On each end of a welding carriage a steel bar slides sideways, with a roller at its tip that follows a plate; this part holds the bar against the carriage's flat end face. The bar is 15.9 mm high and 11.1 thick, 210 long, and is set by hand, in gloves, with an M5 wing screw of 16 mm. The end face has four M4 threads at ±15 mm along the bar and ±12 in height from the bar's centre line. The roller can push along the bar with 100 N, and the setting must not slip. Spatter and dust collect here. Two per carriage make 800 a year.

The end face can serve as one wall of the guide, so the part needs only a groove on its back. It is milled from 6061 bar, 44 x 39 x 20 mm, and one shape fits both ends of the carriage.

The groove is 0.2 mm larger than the bar each way, loose enough to slide with some dust in it. Its 44 mm length keeps the bar from cocking. The M4 holes lie close above and below, with 1.7 mm of metal to the groove, and their heads are sunk 6 mm so that gloves don't catch.

The wing screw goes through the middle and presses the bar on the end face. Above the groove 8.7 mm is left for its thread, 1.7 diameters. Fingers give about 0.5 N m, or 0.5 / (0.2 x 0.005) = 500 N. With a friction of 0.15 on two faces that holds 150 N, against the 100 N asked.

CAD program (FreeCAD, mm):

```python
"""Guide block."""

import FreeCAD as App
import Part
from FreeCAD import Vector

CLEAR = {3: 3.4, 4: 4.5, 5: 5.5, 6: 6.6, 8: 9.0}
LEAD_IN = 0.5
GUIDE_BAR = (11.112, 15.875)
GUIDE_BLOCK = (44, 39, 20)
GUIDE_SCREW = (15, 12)
GUIDE_SINK = (8, 6)
GUIDE_PLAY = 0.2
GUIDE_CHAMFER = 1


def corners(x, y):
    return [(i * x, j * y) for i in (-1, 1) for j in (-1, 1)]


def lead_in(d, mouth, size=LEAD_IN):
    """The chamfer at the mouth of a bore."""
    return Part.makeCone(d / 2, d / 2 + size, size, mouth - Vector(0, 0, size))


GUIDE_GROOVE = (GUIDE_BAR[1] + GUIDE_PLAY, GUIDE_BAR[0] + GUIDE_PLAY)

length, height, t = GUIDE_BLOCK
guide = Part.makeBox(length, height, t, Vector(-length / 2, -height / 2, 0))
top_edges = [e for e in guide.Edges
             if e.BoundBox.ZMin > t - 0.01 and e.BoundBox.XLength > length - 0.01]
guide = guide.makeChamfer(GUIDE_CHAMFER, top_edges)

groove = Part.makeBox(length, *GUIDE_GROOVE, Vector(-length / 2, -GUIDE_GROOVE[0] / 2, 0))
guide = guide.cut(groove)

guide = guide.cut(Part.makeCylinder(5 / 2, t))
for x, y in corners(*GUIDE_SCREW):
    guide = guide.cut(Part.makeCylinder(CLEAR[4] / 2, t, Vector(x, y, 0)))
    guide = guide.cut(Part.makeCylinder(GUIDE_SINK[0] / 2, GUIDE_SINK[1],
                                        Vector(x, y, t - GUIDE_SINK[1])))
    guide = guide.cut(lead_in(GUIDE_SINK[0], Vector(x, y, t)))

result = guide.removeSplitter()
Part.show(result)
```
